Design the hatch on a model submarine's tower. It is there for its looks and stays shut, but it should look as if it opened.

The tower's top face is the datum. Its bore is 44 mm and its flange 54.6 mm across. At the aft side two hinge lugs, each 2 mm thick, stand 4.2 mm either side of the middle. They are rounded to 2.2 mm about a 1.5 mm pin, which lies 26 mm from the centre and 2.6 mm up. Two 4 mm rods rise past the hatch, 26 mm aft and 13 mm to each side.

The tower floods on every dive. Air caught under the hatch would upset a boat that is trimmed to a few grams. Expect pool water, sun and fingers. We build 120 boats a year.

Air is the functional problem. The hatch's hollow alone holds about 2/3 x π x 17² x 10.6 = 6.4 ml in the dome and π x 17² x 2.4 = 2.2 ml below it, down to the spigot's end. Those 8.6 ml would lift by nearly 9 g, and with no way out at the top the tower below would keep its air too. A 1.6 mm hole close to the crown lets it out, but only while the hole is above water. Once it is under, surface tension holds back 4 x 0.072 / 0.0016 = 180 Pa, or 18 mm of air, and the hollow is only 13 mm high. So on each dive, keep the top of the hatch just out of the water until the tower has filled.

I print the hatch in resin, dome up, for a smooth face. The dome's wall is 2 mm and its top stands 13 mm above the tower. A 43.8 mm spigot, 2 mm deep, centres it in the bore, and slow epoxy in the 0.1 mm gap round the spigot keeps the hatch shut. The rim is 48.6 mm across and clears the two rods by 2.8 mm.

The hinge is real in form: a 6 mm tongue with a 1.7 mm hole lies between the tower's lugs, and slots beside it make room for them. A catch opposite and a small lug, 1.6 mm thick, complete the look of a hatch that opens.

The part in CadQuery (millimetres):

```python
"""Hatch."""

import math

import cadquery as cq

GLUE = 0.1  # bond line
SIDES = (-1, 1)  # starboard, port
VENT_D = 1.6
TOWER_R = 24
TOWER_WALL = 2
HATCH_R, HATCH_T, HATCH_STEP_R, HATCH_DOME_R, HATCH_H = 24.3, 2.4, 20.5, 18.5, 13
HATCH_GRIP, HATCH_GRIP_X = (1.6, 5), 15  # thickness and width of the lug that it seems to be lifted by, and its place from the centre
HINGE_PIN = (1.5, 12)  # diameter, length
HATCH_HINGE = (-26, 2.6)  # from the tower's centre and top
BOTTOM = (True, True, False)

step = HATCH_T + 0.8
crown = HATCH_H - HATCH_T + 2  # the dome is half an ellipse, whose centre lies just above the rim's underside


def dome(wall, floor):
    """The solid dome, smaller by the wall, down to the floor."""
    centre = HATCH_H - crown
    rx, rz = HATCH_DOME_R + 0.5 - wall, crown - wall
    start = math.asin((floor - centre) / rz)
    profile = cq.Workplane("XZ").moveTo(0, floor).lineTo(rx * math.cos(start), floor)
    if start < 0:  # below the widest place
        profile = profile.ellipseArc(rx, rz, math.degrees(start), 0)
        start = 0
    return profile.ellipseArc(rx, rz, math.degrees(start), 90).close().revolve(360, (0, 0, 0), (0, 1, 0))


spigot = TOWER_R - TOWER_WALL - GLUE
hatch = (
    cq.Workplane("XZ")
    .polyline([(0, -2), (spigot - 0.5, -2), (spigot, -1.5), (spigot, 0), (HATCH_R, 0), (HATCH_R, HATCH_T - 0.5), (HATCH_R - 0.5, HATCH_T),
               (HATCH_STEP_R + 0.5, HATCH_T), (HATCH_STEP_R, step), (0, step)])
    .close()
    .revolve(360, (0, 0, 0), (0, 1, 0))
    .union(dome(0, HATCH_T))
    .cut(dome(TOWER_WALL, -2))
)

# hinge tongue
tongue = (
    cq.Sketch()
    .circle(2.2)
    .push([(4, 0)])
    .rect(8, 3)
    .reset()
    .circle(HINGE_PIN[0] / 2 + GLUE, mode="s")
    .clean()
)
hatch = hatch.union(
    cq.Workplane("XZ", origin=(HATCH_HINGE[0], 0, HATCH_HINGE[1])).placeSketch(tongue).extrude(3, both=True)
)

# catch
hatch = hatch.union(cq.Workplane(origin=(HATCH_R + 0.7, 0, 0)).box(5, 8, HATCH_T, centered=BOTTOM))

grip_h = HATCH_GRIP[1] + 0.5
grip = (
    cq.Workplane(origin=(HATCH_GRIP_X, 0, HATCH_H - 1 - grip_h))
    .box(HATCH_GRIP[0], HATCH_GRIP[1], grip_h, centered=BOTTOM)
    .edges("|X and >Z")
    .fillet(1.5)
)
hatch = hatch.union(grip)

hatch = hatch.cut(
    cq.Workplane(origin=(HATCH_HINGE[0], 0, HATCH_HINGE[1]))
    .pushPoints([(0, side * 4.3) for side in SIDES])
    .box(4.8, 2.6, 8)
)

# lets the air out
hatch = hatch.cut(cq.Workplane(origin=(-3, 0, HATCH_H)).circle(VENT_D / 2).extrude(-4))

result = hatch
```
